Inside a robot arm, a cable harness must be tied down on both sides of its moving joints, at five places. Each place offers a flat metal face with one M4 thread. The harness is 5 to 13 mm thick; its near side passes 15 mm from the screw's axis, and its middle lies 10 to 13 mm from the face. At four places it runs parallel to the face and at one square to it; at two of the five it lies in a window beside the screw, below the face. Cable ties up to 4 mm wide hold it, and a fitter may tug with 20 N. The space is dry, but bare steel could rust in storage. That makes 20,000 pieces a year.

One shape has to serve five places. An angle does: a foot with a 4.5 hole, and a tongue whose outer face stands 15 from it and is 16 high. Turned over, the same piece reaches down into a window.

The tongue takes a tie in two ways. A harness that runs along it is tied round the tongue; one that runs across it is tied through the 4.5 eye, 7.5 below the tip.

The strip is 9 wide and 1.5 thick. A tug of 20 N on the thickest bundle acts about 18 mm from the edge of the screw head: 20 × 18 / (9 × 1.5² / 6) = 107 MPa, which mild DC01 bears. The bend has an inner radius of one thickness, so the sheet does not crack.

At 20,000 a year a progressive die pierces, bends and parts it in one pass. Tumbling takes off burrs that would cut the wires, and zinc keeps rust away.

CAD program (FreeCAD, mm):

```python
"""Tie bracket."""

import math

import FreeCAD as App
import Part
from FreeCAD import Vector

X = Vector(1, 0, 0)
TIE_REACH = 15
TIE_HEIGHT = 16
TIE_WIDTH = 9
TIE_SHEET = 1.5
TIE_EYE = 7.5
CLEARANCE = {3: 3.4, 4: 4.5, 5: 5.5, 6: 6.6, 10: 11}


def bend(centre, r):
    """Quarter arc in the XZ plane, from straight below the centre round to +x."""
    s = r * math.sqrt(0.5)
    return Part.Arc(
        centre + Vector(0, 0, -r),
        centre + Vector(s, 0, -s),
        centre + Vector(r, 0, 0),
    ).toShape()


height = TIE_HEIGHT
inner = TIE_REACH - TIE_SHEET

y = -TIE_WIDTH / 2
centre = Vector(TIE_REACH - 2 * TIE_SHEET, y, 2 * TIE_SHEET)
outside = bend(centre, 2 * TIE_SHEET)
inside = bend(centre, TIE_SHEET)

upright = Part.makePolygon([
    Vector(TIE_REACH, y, centre.z),
    Vector(TIE_REACH, y, height),
    Vector(inner, y, height),
    Vector(inner, y, centre.z),
])
foot = Part.makePolygon([
    Vector(centre.x, y, TIE_SHEET),
    Vector(-4.5, y, TIE_SHEET),
    Vector(-4.5, y, 0),
    Vector(centre.x, y, 0),
])
section = Part.Wire([outside] + upright.Edges + [inside] + foot.Edges)
bracket = Part.Face(section).extrude(Vector(0, TIE_WIDTH, 0))

bracket = bracket.cut(Part.makeCylinder(CLEARANCE[4] / 2, 3 * TIE_SHEET, Vector(0, 0, -TIE_SHEET)))
bracket = bracket.cut(Part.makeCylinder(CLEARANCE[4] / 2, TIE_SHEET, Vector(inner, 0, height - TIE_EYE), X))

result = bracket
Part.show(result)
```
